Needed: the piece that holds a dial indicator behind a gauge's sprung anvil and backs up the anvil's spring. Distances run outward from the frame's end face.

- Frame: M12 x 1 thread, 10.5 mm deep; at its mouth a 13 mm recess, 2.15 mm deep, for a 10.5 x 1.5 O-ring.
- Anvil: its 10.8 mm shoulder rests at -11.5 and must be stopped after moving 2.5 mm outward. Its 5 mm tail ends at +7.5.
- Spring round the tail: 7.2 mm outside, 16 mm long as fitted, from the anvil's shoulder; up to 7.4 N.
- Indicator: 8 mm stem, 20 mm long, contact point 30 mm below the case. It is changed often, without tools.
- A hand-tightened collar, 10 mm wide with an 11.5 mm bore, supplies the grip. It must not fall off when loose.
- Coolant splashes.
- 1,500 a year.

The stem must be gripped all round without marks, so the sleeve is slit crosswise into four fingers, 20.5 mm long. They have to spring, hence tempered 42CrMo4, turned, reamed 8 H7 and nickel-plated.

The thread end reaches 9 mm into the frame, which puts the anvil's stop 2.5 mm behind its shoulder. A 7.5 mm bore takes the spring and ends at +4.5, giving its 16 mm. The mouth lies at 33.3, so the tail ends 25.8 mm inside, within the indicator's 30 mm reach.

The collar bears on an 11.48 mm land near the fingers' ends, where they bend most easily. A thinner waist lies behind it. An 11.9 mm lip with a tapered lead-in lets the collar snap on and keeps it there. The 17.5 mm flange has two flats, 15 mm apart, for a thin spanner, and the 10.6 mm neck behind it carries the O-ring.

The O-ring keeps coolant out of the thread only. The slits end at +12.8 and a fully inserted stem at +13.3, so open slits would let splashes run in through the last 0.5 mm, or through more with the indicator set further out, to the spring and the anvil's guide. All four are therefore filled with soft fluorosilicone sealant after plating, over their full 20.5 mm. It cures round an 8 mm PTFE plug, which leaves it flush with the bore, and is wiped to just below the outside, so that the collar still snaps on. Being soft, it lets the fingers close. The model below shows the steel alone.

The model, in CadQuery:

```python
"""Indicator holder."""

from math import radians, tan
import cadquery as cq

JAW = 92.5 / 2
RIGHT = JAW + 55.5
PLAY = 0.02
GAP = 75
TIP_L = 3.5
SPINDLE_X = -JAW + 1  # end of the spindle that faces the anvil, without its carbide tip; x runs outward from the middle of the gauge's throat
ANVIL_X = SPINDLE_X + GAP + 2 * TIP_L  # the anvil's inner end, without its carbide tip
OVERTRAVEL = 2.5
ANVIL_L = 53.5
HOLDER_D, HOLDER_L, FLANGE_D, FLANGE_L, FLATS, FLATS_L = 11.9, 33.3, 17.5, 6, 15, 2.5  # flats for a thin spanner
HOLDER_M = 12
HOLDER_IN = RIGHT - ANVIL_X - ANVIL_L - OVERTRAVEL
GLAND_IN = 10.6
GLAND_W = 2.15
STEM_D, STEM_L = 8, 22  # 8 H7 for the standard dial indicator stem (ISO 463)
STEM_PILOT_D, STEM_PILOT_L, TAIL_HOLE = 7.8, 26, 5.5
SLIT_W, SLIT_L = 0.8, 20.5  # filled with soft fluorosilicone sealant after plating, against coolant
COIL_L = 16
COIL_ROOM = 7.5
COIL_X = ANVIL_X + ANVIL_L
COIL_SEAT = COIL_X + COIL_L - RIGHT
COLLAR_Z = 21.5
COLLAR_W = 10
COLLAR_BORE = 11.5
WAIST_D, WAIST_Z, LAND_Z = 10.8, COLLAR_Z - 0.5, COLLAR_Z + COLLAR_W / 2  # the collar bears only near the fingers' ends
LIP_Z, LIP_LEAD = COLLAR_Z + COLLAR_W + 0.1, 1.2  # the collar snaps over the sleeve's end, and stays captive between this lip and the waist's shoulder
BREAK = 0.3


def turned(points):
    """A solid of revolution about Z, from its half section's (radius, z) points."""
    return cq.Workplane("XZ").polyline(points).close().revolve(360, (0, 0), (0, 1))


body = turned([
    (0, -HOLDER_IN),
    (HOLDER_M / 2 - 0.7, -HOLDER_IN),
    (HOLDER_M / 2, -HOLDER_IN + 0.7),
    (HOLDER_M / 2, -GLAND_W),
    (GLAND_IN / 2, -GLAND_W),
    (GLAND_IN / 2, 0),
    (FLANGE_D / 2, 0),
    (FLANGE_D / 2, FLANGE_L - 0.5),
    (FLANGE_D / 2 - 0.5, FLANGE_L),
    (HOLDER_D / 2, FLANGE_L),
    (HOLDER_D / 2, WAIST_Z),
    (WAIST_D / 2, WAIST_Z),
    (WAIST_D / 2, LAND_Z),
    ((COLLAR_BORE - PLAY) / 2, LAND_Z),
    ((COLLAR_BORE - PLAY) / 2, LIP_Z),
    (HOLDER_D / 2, LIP_Z),
    (HOLDER_D / 2, HOLDER_L - LIP_LEAD),
    (COLLAR_BORE / 2 - BREAK, HOLDER_L),
    (0, HOLDER_L),
])

# the pilot ends in the drill's point, which the tail hole cuts off
pilot_z = HOLDER_L - STEM_PILOT_L
point_z = pilot_z - (STEM_PILOT_D - TAIL_HOLE) / 2 * tan(radians(20))
bore = turned([
    (0, -HOLDER_IN),
    (COIL_ROOM / 2, -HOLDER_IN),
    (COIL_ROOM / 2, COIL_SEAT),
    (TAIL_HOLE / 2, COIL_SEAT),
    (TAIL_HOLE / 2, point_z),
    (STEM_PILOT_D / 2, pilot_z),
    (STEM_PILOT_D / 2, HOLDER_L - STEM_L),
    (STEM_D / 2, HOLDER_L - STEM_L),
    (STEM_D / 2, HOLDER_L - BREAK),
    (STEM_D / 2 + BREAK, HOLDER_L),
    (0, HOLDER_L),
])

flats = (
    cq.Workplane("XY")
    .pushPoints([(FLATS / 2 + 2, 0), (-FLATS / 2 - 2, 0)])
    .rect(4, FLANGE_D)
    .extrude(FLATS_L)
)

slit = cq.Workplane("XY", origin=(0, 0, HOLDER_L)).rect(20, SLIT_W).extrude(-SLIT_L)

holder = (
    body.cut(bore)
    .cut(flats)
    .cut(slit)
    .cut(slit.rotate((0, 0, 0), (0, 0, 1), 90))
)

result = holder
```
